This part hangs a coolant pump from a tank lid, carries the motor and brings the liquid up to a 3/8 NPT female outlet. Heights are from the lid's top; angles run anticlockwise from the terminal box, seen from above.

- **Lid:** 109 mm opening; four M6 on 132 mm, from 45°.
- **Motor:** 108 mm register bore, joint at +38.5; M5 screws at 112° and 292° on 129 mm. Rotor gap 0.3 mm.
- **Bearing:** 35 × 11 mm, underside at +17; shaft 15 mm across down to +15, 13 mm below that.
- **Impeller:** 64 mm, clockwise, from −136.7 to −121.8, fed from below and round the shaft, past a 16 mm shim.
- **Cover:** 105 mm, joint at −137.5; three M5 on 94 mm, from 12°.
- **Outlet:** towards 270°, centre at +15.

Alkaline coolant at 0 to 60 °C carries 3 mm chips. Allow 0.6 bar. Condensate must drain to the tank. We need 12,000 a year.

Delivery runs up inside one of two legs, which saves a separate pipe and its joints. The chamber's ceiling covers the vanes to 32.5 mm radius, so it juts 5 mm across the foot of the 19 mm passage. A die's core could not be drawn past it; a sand core is broken out. Cast iron also stands the alkaline coolant, which attacks aluminium.

Pressure asks little of the leg's 4 mm wall: 0.06 × 9.5/4 = 0.14 MPa.

Between the legs the sides are open, so liquid reaches the 25 mm roof opening, which clears the shim by 4.5 mm. The volute starts 3.5 mm from the impeller to pass the chips, and widens from 35.5 to 44.5 mm radius.

Motor register and bearing seat are turned in one chucking, because any offset between them comes off the rotor gap. A 15 mm neck clears the shaft by 1 mm, and a 4 mm hole drains condensate.

The part in CadQuery (millimetres):

```python
"""Pump body."""

from math import cos, radians, sin, tan
import cadquery as cq

SAND_DRAFT, STOCK, CAST_R = 1.2, 2, 3
FLANGE_W, FLANGE_D, FLANGE_T = 127, 150, 8.5
MOUNT_PCD, MOUNT_D, SPOT_D, SPOT_Z = 132, 8, 13, 6  # for ISO 4762 M6 cap screws on ISO 7089 washers
PILOT_D = 108  # centres the pump in the tank lid
SEAT_D, SEAT_H, SEAT_WALL = 118, 38.5, 6
SPIGOT_D, SPIGOT_H, SPIGOT_WALL = 108, 4, 4  # motor register
HUB_D, HUB_H, RELIEF_D, RELIEF_Z, NECK_D = 45, 32, 29, 6.5, 15  # bearing hub
DRAIN_X, DRAIN_D = -38, 4  # lets condensate out of the room under the winding
LUG_R, LUG_ANGLES, LUG_W, LUG_T = 64.5, (-68, 112), 16, 12
OUTLET_Y, OUTLET_Z, OUTLET_W, OUTLET_H = -69, 15, 30, 28
NPT_D = 17.05
NPT_TAPER = 1 / 16
NPT_DRILL = 14.5
NPT_DEPTH = (14, 30)
LEG_Y, LEG_D, BACK_LEG_Y, BACK_LEG_D, WING_Y, WING_L, WING_T = 37, 27, 38, 23, 34, 46, 12
RISER_D = 19  # delivery passage in the outlet leg
FOOT_Z, FOOT_D, FOOT_T = -137.5, 105, 6
CHAMBER_H, CHAMBER_WALL, EYE_D = 16.5, 5, 25  # the eye in the roof is the upper inlet
CEILING_D, THROAT_R, THROAT_H = 68, 32.5, 2.5  # the ceiling is faced over the vanes, and the riser opens outside them
VOLUTE_R, TONGUE_ANGLE = (35.5, 44.5), -100  # the spiral grows clockwise
RAMP_FROM, RAMP_TO, RAMP_T, RAMP_H = (-18, 34), (-34, 17), 8, (23, 8)
COVER_PCD, COVER_ANGLE, COVER_BOSS_D, COVER_TAP = 94, 12, 10, (11.3, 12.6)
CEILING_Z = FOOT_Z + CHAMBER_H
ROOF_Z = CEILING_Z + CHAMBER_WALL
LOWER_BEARING = (15, 35, 11)  # 6202: bore, outside, width; the smallest that slides over the shaft
BEARING_Z = 17
SLIP_FIT = 0.04


def polar(r, angle):
    return r * cos(radians(angle)), r * sin(radians(angle))


def lean(length, angle):
    return length * tan(radians(angle))


MOUNT_HOLES = [polar(MOUNT_PCD / 2, 45 + 90 * k) for k in range(4)]
COVER_HOLES = [polar(COVER_PCD / 2, COVER_ANGLE + 120 * k) for k in range(3)]
LUG_HOLES = [polar(LUG_R, a) for a in LUG_ANGLES]


def level(z):
    return cq.Workplane("XY", origin=(0, 0, z))


def turned(points, round_at=(), radius=1):
    """A solid of revolution about z from (r, z) corners; those numbered in round_at are rounded."""
    section = cq.Sketch().polygon([*points, points[0]])
    for k in round_at:
        corner = cq.selectors.NearestToPointSelector((*points[k], 0))
        section = section.vertices(corner).fillet(radius).reset()
    return cq.Workplane("XZ").placeSketch(section).revolve(360, (0, 0, 0), (0, 1, 0))


def lozenge(length, low, high, radius=0):
    """An outline from low to high at x = 0, whose long sides fall away from the parting by the sand's draft."""
    x, drop = length / 2, lean(length / 2, SAND_DRAFT)
    outline = cq.Sketch().polygon(
        [(0, low), (x, low + drop), (x, high - drop), (0, high), (-x, high - drop), (-x, low + drop), (0, low)]
    )
    if radius:
        outline = outline.vertices("<X or >X").fillet(radius).reset()
    return outline


def tier(plan, low, high):
    """A plan raised from low to high, with the sand's draft above and below."""
    drafted = (
        cq.Workplane("XZ", origin=(0, FLANGE_D, 0))
        .placeSketch(lozenge(FLANGE_D + 10, low, high))
        .extrude(2 * FLANGE_D)
    )
    return level(low - 1).placeSketch(plan).extrude(high - low + 2).intersect(drafted)


def volute(wall=0):
    spiral = [
        polar(VOLUTE_R[0] + wall + (VOLUTE_R[1] - VOLUTE_R[0]) * k / 14, TONGUE_ANGLE - 25 * k) for k in range(15)
    ]
    return cq.Sketch().spline(spiral).close().assemble().reset()


def tapped(d, core, depth, drilled, taper=0):
    """A threaded hole down from z = 0, whose tap drill goes on and ends in its point."""
    return turned([(0, 0), (0, -drilled - 0.3 * core), (core / 2, -drilled), (core / 2, -depth),
                   ((d - taper * depth) / 2, -depth), (d / 2, 0)])


def leg(y, d):
    """A solid round leg with two wings, flared into flange and chamber."""
    top, foot = -STOCK - 0.8, ROOF_Z - 0.7
    plan = (
        lozenge(WING_L, WING_Y - WING_T / 2, WING_Y + WING_T / 2, WING_T / 2 - 1)
        .push([(0, y)])
        .circle(d / 2)
        .reset()
        .clean()
        .vertices(cq.selectors.BoxSelector((-d / 2, 0, -1), (d / 2, FLANGE_D, 1)))
        .fillet(6)
        .reset()
    )
    pillar = level(foot).placeSketch(plan).extrude(top - foot)
    reach = (
        pillar.faces(">Z").wires().toPending()
        .offset2D(CAST_R)
        .extrude(FOOT_Z, combine=False)
        .translate((0, 0, -top))
    )
    body = (
        pillar
        .union(level(top).circle(PILOT_D / 2 + 3).extrude(1))
        .union(level(foot).circle(PILOT_D / 2 + 3).extrude(FOOT_Z - foot))
    )
    flares = [e for f in body.faces("|Z").vals() for w in f.innerWires() for e in w.Edges()]
    return (
        body.newObject(flares)
        .fillet(CAST_R + 0.5)
        .intersect(reach)
        .intersect(turned([(0, 0), (0, FOOT_Z), (FOOT_D / 2 - 0.8, FOOT_Z), (FOOT_D / 2 - 0.8, ROOF_Z + 9), (FLANGE_W / 2, 0)]))
    )


def body_casting():
    """The outside of the pump body as cast, with its machining stock."""
    under, top, bottom = -STOCK - 1.5, SEAT_H + SPIGOT_H + STOCK + 1, FOOT_Z - STOCK - 1
    flange = (
        lozenge(FLANGE_W, -FLANGE_W / 2, FLANGE_W / 2)
        .circle(FLANGE_D / 2, mode="i")
        .vertices("not(<Y or >Y)")
        .fillet(10)
        .reset()
    )
    seat = cq.Sketch().circle(SEAT_D / 2)
    lugs = cq.Sketch()
    for angle in LUG_ANGLES:
        lugs = lugs.push([polar(LUG_R - LUG_W / 2, angle)]).slot(LUG_W, LUG_W, angle).reset()
    foot = cq.Sketch().circle(FOOT_D / 2)
    bosses = cq.Sketch()
    for x, y in COVER_HOLES:
        bosses = bosses.push([(x / 2, y)]).slot(abs(x), COVER_BOSS_D).reset()

    chamber = (
        level(FOOT_Z)
        .placeSketch(volute(CHAMBER_WALL))
        .extrude(ROOF_Z - FOOT_Z)
        .edges(">Z and %BSPLINE")
        .fillet(CAST_R + 1)
        .intersect(tier(foot, FOOT_Z - 2, ROOF_Z - 0.01))
    )

    run = cq.Vector(*RAMP_TO) - cq.Vector(*RAMP_FROM)
    ramps = (
        cq.Workplane(cq.Plane((*RAMP_FROM, ROOF_Z), run, run.cross(cq.Vector(0, 0, 1))))
        .workplane(offset=-RAMP_T / 2)
        .polyline([(0, FOOT_Z - ROOF_Z), (run.Length, FOOT_Z - ROOF_Z), (run.Length, RAMP_H[1]), (0, RAMP_H[0])])
        .close()
        .extrude(RAMP_T)
        .edges("not <Z")
        .fillet(CAST_R)
        .mirror("XZ", union=True)
        .union(leg(LEG_Y, LEG_D).rotate((0, 0, 0), (0, 0, 1), 180))
        .union(leg(BACK_LEG_Y, BACK_LEG_D))
    )

    outlet = (
        cq.Workplane("XZ", origin=(0, -LEG_Y, 0))
        .placeSketch(lozenge(OUTLET_W, OUTLET_Z - OUTLET_H / 2, OUTLET_Z + OUTLET_H / 2, 7))
        .extrude(-OUTLET_Y - LEG_Y + STOCK)
    )
    return (
        tier(flange, under, FLANGE_T)
        .union(tier(seat, 2, top))
        .union(turned([(0, 2), (SEAT_D / 2 + CAST_R, 2), (SEAT_D / 2 + CAST_R, FLANGE_T - 1.5),
                       (SEAT_D / 2 - 0.5, FLANGE_T + CAST_R), (0, FLANGE_T + CAST_R)]))
        .union(tier(lugs, SEAT_H - LUG_T, top))
        .union(outlet)
        .union(ramps)
        .union(chamber)
        .union(tier(foot, bottom, FOOT_Z + FOOT_T))
        .union(tier(bosses, FOOT_Z, CEILING_Z + 1))
    )


def body_rooms():
    """What the cores form: the room under the motor, and the waterway from the volute to the outlet."""
    top, inner, lip = SEAT_H + SPIGOT_H + 2 * STOCK, SEAT_D / 2 - SEAT_WALL, SPIGOT_D / 2 - SPIGOT_WALL
    riser_w = RISER_D + 2 * CHAMBER_WALL
    dry = turned([(0, top), (0, RELIEF_Z), (RELIEF_D / 2, RELIEF_Z), (RELIEF_D / 2 + 0.7, HUB_H), (HUB_D / 2 - 0.5, HUB_H),
                  (HUB_D / 2, FLANGE_T - 2), (inner, FLANGE_T - 2), (inner, SEAT_H - 8), (lip, SEAT_H - 3), (lip, top)],
                 (2, 5, 6), CAST_R)
    dry = dry.cut(
        cq.Workplane("XZ", origin=(0, -RELIEF_D / 2 - 1.5, 0))
        .slot2D(2 * OUTLET_Z + riser_w, riser_w, 90)
        .extrude(SEAT_D / 2)
    )

    riser_h = OUTLET_Z + RISER_D / 2 - FOOT_Z + 2 * STOCK
    riser = turned([(0, 0), (RISER_D / 2, 0), (RISER_D / 2, riser_h), (0, riser_h)], (2,), RISER_D / 2 - 2)
    wet = (
        level(FOOT_Z - 2 * STOCK)
        .placeSketch(volute())
        .extrude(CHAMBER_H + 2 * STOCK)
        .union(riser.translate((0, -LEG_Y, FOOT_Z - 2 * STOCK)))
        .cut(turned([(0, CEILING_Z - STOCK), (THROAT_R, CEILING_Z - STOCK), (THROAT_R, CEILING_Z + THROAT_H),
                     (0, CEILING_Z + THROAT_H + THROAT_R)]))
    )
    return dry, wet


out = FLANGE_D / 2 + 5
dry, wet = body_rooms()
part = body_casting().cut(dry).cut(wet)

# turned: motor register, bearing seat, mounting face, cover face, ceiling, eye
spigot, top, seat = (SPIGOT_D - SLIP_FIT) / 2, SEAT_H + SPIGOT_H, LOWER_BEARING[1] / 2
part = (
    part
    .cut(turned([(0, top + 9), (0, -9), (NECK_D / 2, -9), (NECK_D / 2, BEARING_Z), (seat, BEARING_Z), (seat, HUB_H - 0.5),
                 (seat + 2, HUB_H + 1.5), (seat + 2, top), (spigot - 0.5, top), (spigot, top - 0.5),
                 (spigot, SEAT_H), (out, SEAT_H), (out, top + 9)]))
    .cut(turned([(PILOT_D / 2, 0), (PILOT_D / 2, -9), (out, -9), (out, 0)]))
    .cut(turned([(0, ROOF_Z + 1), (0, FOOT_Z - 9), (out, FOOT_Z - 9), (out, FOOT_Z), (CEILING_D / 2, FOOT_Z),
                 (CEILING_D / 2, CEILING_Z), (EYE_D / 2, CEILING_Z), (EYE_D / 2, ROOF_Z + 1)]))
    .cut(level(FLANGE_T).center(DRAIN_X, 0).circle(DRAIN_D / 2).extrude(-2 * FLANGE_T))
    .cut(level(SPOT_Z).pushPoints(MOUNT_HOLES).circle(SPOT_D / 2).extrude(8))
    .cut(level(SPOT_Z).pushPoints(MOUNT_HOLES).circle(MOUNT_D / 2).extrude(-SPOT_Z - 1))
    .cut(level(SEAT_H).pushPoints(LUG_HOLES).circle(2.5).extrude(-LUG_T - 1))
)
cover_hole = tapped(5, 4.2, *COVER_TAP).rotate((0, 0, 0), (1, 0, 0), 180)
for x, y in COVER_HOLES:
    part = part.cut(cover_hole.translate((x, y, FOOT_Z)))
part = part.cut(
    cq.Workplane("XZ", origin=(0, OUTLET_Y, OUTLET_Z))
    .box(OUTLET_W + 2, OUTLET_H + 2, STOCK, centered=(True, True, False))
).cut(
    tapped(NPT_D, NPT_DRILL, *NPT_DEPTH, NPT_TAPER)
    .rotate((0, 0, 0), (1, 0, 0), 90)
    .translate((0, OUTLET_Y, OUTLET_Z))
)

result = part
```
